A camera cradle is raised by a motor that it carries itself. This bracket joins the cradle to its lifting link and holds the motor's output gear.

Take the link's pivot as the origin.
- The cradle's plate stands 38 mm ahead: a flat face from 15 mm below to 30 mm above the pivot.
- Pivot: 10 mm pin in a bush, 12 mm outside and 8 mm long.
- Gear axis: 8.1 mm behind and 45.8 mm above. The gear's shaft needs a 6901 bearing (12 × 24 × 6) and, outside it, a lip seal 14 × 24 × 4.
- The motor's housing has a sealed 36 mm pilot, 4 mm long, on the inner side. That side is dry; the gear side is under up to 50 m of water.
- Between motor housing and link plate there is 8.5 mm at the pivot. The link plate is 8 mm thick; on its outside lies the link's gear, of 39 mm tip radius round the pivot.
- A guard over the gears holds the shaft's outer bush, which takes 0.8 kN. Its 28 mm bore is centred on this bracket, round the gear axis.
- Three M4 screws go through guard and bracket into the motor's housing, 21.3 mm from the gear axis, at 75°, 185° and 335° from straight back, turning upward.
- Loads: 1.2 kN from the gears and 0.5 kN from the link at the pivot; 0.4 kN at the bearing.
- 40 a year.

Pivot, bearing and motor pilot must keep their centres, or the gears bind. One piece of 6061-T6 therefore holds all three, milled from plate.

The cheek is 8 mm thick, which fits the 8.5 mm gap. Bearing and seal need more depth, so a 28 mm boss stands 8 mm out round the gear axis, where the link plate doesn't pass; it ends 8.5 + 8 − 16 = 0.5 mm short of the link's gear, which does. Its bore is 11 mm deep: 4 for the seal, 1 free and 6 for the bearing, which rests on a small shoulder. From the other side a 36 mm recess takes the motor's pilot, concentric with the bearing.

At the pivot the bush sees at most 1,700/(10 × 8) = 21 MPa, at slow swings. Two M4 threads in the front edge, 16 mm apart, take screws from the cradle's plate. Three 4.5 mm holes round the gear axis let long screws clamp the motor housing and the guard, which the boss centres. The outside is a smooth band round both axes.

CAD program (build123d, mm):

```python
"""Right cheek. The link's pivot is at y = 50, z = 47; x runs from the middle of the 8 mm plate toward the motor, y to the rear, z up. BOSS_X and LIFT_BEARING_X count from the cradle's middle."""

from functools import cache
from math import acos, atan2, cos, degrees, hypot, radians, sin
from build123d import *

CRADLE_PIVOT = (50, 47)
BUSH_D = 12
LIFT_MODULE, LIFT_TEETH, DRIVE_LEAN = 1, (17, 76), 10
LIFT_CENTRES = LIFT_MODULE * sum(LIFT_TEETH) / 2
DRIVE_AT = (CRADLE_PIVOT[0] + LIFT_CENTRES * sin(radians(DRIVE_LEAN)), CRADLE_PIVOT[1] + LIFT_CENTRES * cos(radians(DRIVE_LEAN)))
CHEEK_IN, CHEEK_T, CHEEK_SCREW_Z = 19.5, 8, (44, 60)
BOSS_D = 28
BOSS_X = -35.5
LIFT_BEARING_X = -30.5
NOSE_SPIGOT = (36, 4)
NOSE_SCREW_R = 21.3
NOSE_SCREWS = (75, 185, 335)
RING_R = 25.5
CRADLE_T = 12
PITCH = {2: 0.4, 2.5: 0.45, 3: 0.5, 4: 0.7, 5: 0.8, 6: 1, 8: 1.25}  # ISO 261 coarse
CLEAR = {2: 2.4, 2.5: 2.9, 3: 3.4, 4: 4.5, 5: 5.5, 6: 6.6, 8: 9}  # ISO 273 medium
BEARINGS = {"6000": (10, 26, 8), "6001": (12, 28, 8), "6701": (12, 18, 4), "6805": (25, 37, 7), "6901": (12, 24, 6)}
SEAT_FIT = 0.01
X = Vector(1, 0, 0)
Y = Vector(0, 1, 0)
UP = (Align.CENTER, Align.CENTER, Align.MIN)


def polar(r, angle):
    return r * cos(radians(angle)), r * sin(radians(angle))


def circle_of(r, angles, z):
    return [(*polar(r, a), z) for a in angles]


def seat(point, way, x_dir=None):
    """The place at point whose z axis is way."""
    return Location(Plane(origin=point, x_dir=x_dir, z_dir=way))


def side_on(x):
    """A sketch plane in (y, z)."""
    return Plane.YZ.offset(x)


def band(*discs):
    """The face inside a band laid anticlockwise round discs (u, v, radius); radius 0 is a corner, a negative one a hollow."""
    lines = []
    for (u0, v0, r0), (u1, v1, r1) in zip(discs, discs[1:] + discs[:1]):
        out = degrees(atan2(v1 - v0, u1 - u0) - acos((r0 - r1) / hypot(u1 - u0, v1 - v0)))
        lines.append((Vector(u0, v0) + Vector(polar(r0, out)), Vector(u1, v1) + Vector(polar(r1, out))))
    edges = []
    for (_, _, radius), before, after in zip(discs, lines[-1:] + lines, lines):
        if radius:
            edges.append(Edge.make_tangent_arc(before[1], before[1] - before[0], after[0]))
        edges.append(Edge.make_line(*after))
    return Face(Wire(edges))


def section(*corners):
    """The half section of a turned piece, through (r, z) or (r, z, chamfer)."""
    points = []
    for before, corner, after in zip(corners[-1:] + corners, corners, corners[1:] + corners[:1]):
        at = Vector(corner[0], 0, corner[1])
        points += [at + (Vector(n[0], 0, n[1]) - at).normalized() * corner[2] for n in (before, after)] if len(corner) > 2 else [at]
    return Face(Wire.make_polygon(points))


def sink(points, way, *steps):
    """Cuts a round hole at each point, along way, through steps (diameter, depth)."""
    tool = Solid.revolve(section((0, steps[0][1]), *[(d / 2, z) for d, z in steps], *[(0, steps[-1][1])][:steps[-1][0] > 0]), 360, Axis.Z)
    add([seat(p, way) * tool for p in points], mode=Mode.SUBTRACT)


def hole(points, way, d, depth):
    sink(points, way, (d, 0), (d, depth))


def reamed(points, way, d, depth, lead=0.4):
    """Through, with a lead-in at both mouths."""
    sink(points, way, (d + 2 * lead, 0), (d, lead), (d, depth - lead), (d + 2 * lead, depth))


def tapped(points, way, d, reach, pitch=None):
    """A blind thread for a screw that goes in by reach."""
    pitch = pitch or PITCH[d]
    thread, core = reach + 1.6 * pitch, round(d - pitch + 0.001, 2 if d <= 3 else 1)
    sink(points, way, (d, 0), (d, thread), (core, thread), (core, thread + 1.8 * pitch), (0, thread + 1.8 * pitch + 0.3 * core))


def cheek(ring_r):
    """Reaches back from the rear cradle plate to the rear link's upper pivot, and up round the lift drive."""
    with BuildPart() as piece:
        with BuildSketch(side_on(0)):
            add(band((CRADLE_T, CHEEK_SCREW_Z[0] - 8, 0), (*CRADLE_PIVOT, 13), (*DRIVE_AT, ring_r), (CRADLE_T + 4, 83, -12), (CRADLE_T, CHEEK_SCREW_Z[1] + 7, 0)))
        extrude(amount=CHEEK_T / 2, both=True)
        reamed([(-CHEEK_T / 2, *CRADLE_PIVOT)], X, BUSH_D, CHEEK_T)
        tapped([(0, CRADLE_T, z) for z in CHEEK_SCREW_Z], Y, 4, 8.5)
    return piece.part


@cache
def make_right_cheek():
    """Its boss holds the pinion's seal and bearing"""
    end, (spigot, deep), (_, bore, width) = BOSS_X + CHEEK_IN + CHEEK_T / 2, NOSE_SPIGOT, BEARINGS["6901"]
    floor = LIFT_BEARING_X + width - BOSS_X
    with BuildPart() as piece:
        add(cheek(RING_R))
        with Locations(seat((end, *DRIVE_AT), X)):
            Cylinder(BOSS_D / 2, -end, align=UP)
        sink([(end, *DRIVE_AT)], X, (bore + 0.8, 0), (bore - SEAT_FIT, 0.4), (bore - SEAT_FIT, floor), (21, floor), (21, floor + 2))
        sink([(CHEEK_T / 2, *DRIVE_AT)], -X, (spigot + 1, 0), (spigot, 0.5), (spigot, deep))
        hole([(-CHEEK_T / 2, DRIVE_AT[0] + y, DRIVE_AT[1] + z) for y, z, _ in circle_of(NOSE_SCREW_R, NOSE_SCREWS, 0)], X, CLEAR[4], CHEEK_T)
    return piece.part


result = make_right_cheek()
```
